A miniature guide rail is bolted to an extruded aluminium base, and we want its threads in a separate piece, so that a damaged thread doesn't scrap the base. Design that piece.

It lives in a T-slot that runs the length of the base. Under the slot's lips the room is 5.4 mm wide and 3.8 mm high; the opening between the lips is 3.4 mm. The piece goes in from the end of the base, which is the datum, x = 0.

Six M3 screws come down through the rail at x = 16.5, 41.5, 66.5, 91.5, 116.5 and 141.5 mm. Their tips reach 3 mm below the underside of the lips. Each is tightened to 1.3 N m, about 2,200 N. The fitter can't see the piece once the rail is on, so placing it must be simple and hard to get wrong. Volume: 1,200 a year.

One strip with six threads replaces six loose nuts that would have to be lined up blind. Pushed in until it is flush with the base's end, it has every hole under its screw. It is 158 mm long, so the holes lie 16.5 mm from both ends and it fits either way round.

The section is 5 × 3 mm: it slides in the 5.4 × 3.8 mm room but can't turn. It bears on about 0.8 mm of lip at each side. Averaged over a 25 mm pitch, that is 2,200 / (25 × 1.6) = 55 N/mm². It is higher near each screw, so the aluminium lips are to be tested at full torque.

The screws' tips come level with the strip's underside. The hole's broken mouth and the screw's chamfered tip each take about 0.3 mm of the 3 mm, which leaves 2.4 mm of full thread, nearly five turns. Shear in the strip's thread is about 125 N/mm². S235 yields in shear at about 135 N/mm², so mild steel is enough.

It is sawn from S235 flat stock, drilled and tapped through, and zinc plated.

The model, in FreeCAD:

```python
"""Rail strip."""

import FreeCAD as App
import Part
from FreeCAD import Vector

EDGE = 0.3                      # broken hole mouths
M3 = 3
STRIP_W, STRIP_T = 5, 3                     # the strip's width and thickness
RAIL_X = 1.5
RAIL_L = 155
RAIL_PITCH = 25
RAIL_HOLES = 6
RAIL_HOLES_X = [RAIL_L / 2 + RAIL_PITCH * (k - (RAIL_HOLES - 1) / 2) for k in range(RAIL_HOLES)]
RAIL_STRIP = [RAIL_X + x for x in RAIL_HOLES_X]


def hole(d, depth, mouth=EDGE):
    """The room of a hole under z = 0, from the mouth down, with a flat floor."""
    radius = d / 2
    room = Part.makeCylinder(radius, depth - mouth, Vector(0, 0, -depth))
    return room.fuse(Part.makeCone(radius, radius + mouth, mouth, Vector(0, 0, -mouth))).removeSplitter()


holes = RAIL_STRIP

strip = Part.makeBox(holes[0] + holes[-1], STRIP_W, STRIP_T, Vector(0, -STRIP_W / 2, -STRIP_T))
for x in holes:
    strip = strip.cut(hole(M3, STRIP_T).translated(Vector(x, 0, 0)))

result = strip.removeSplitter()
Part.show(result)
```
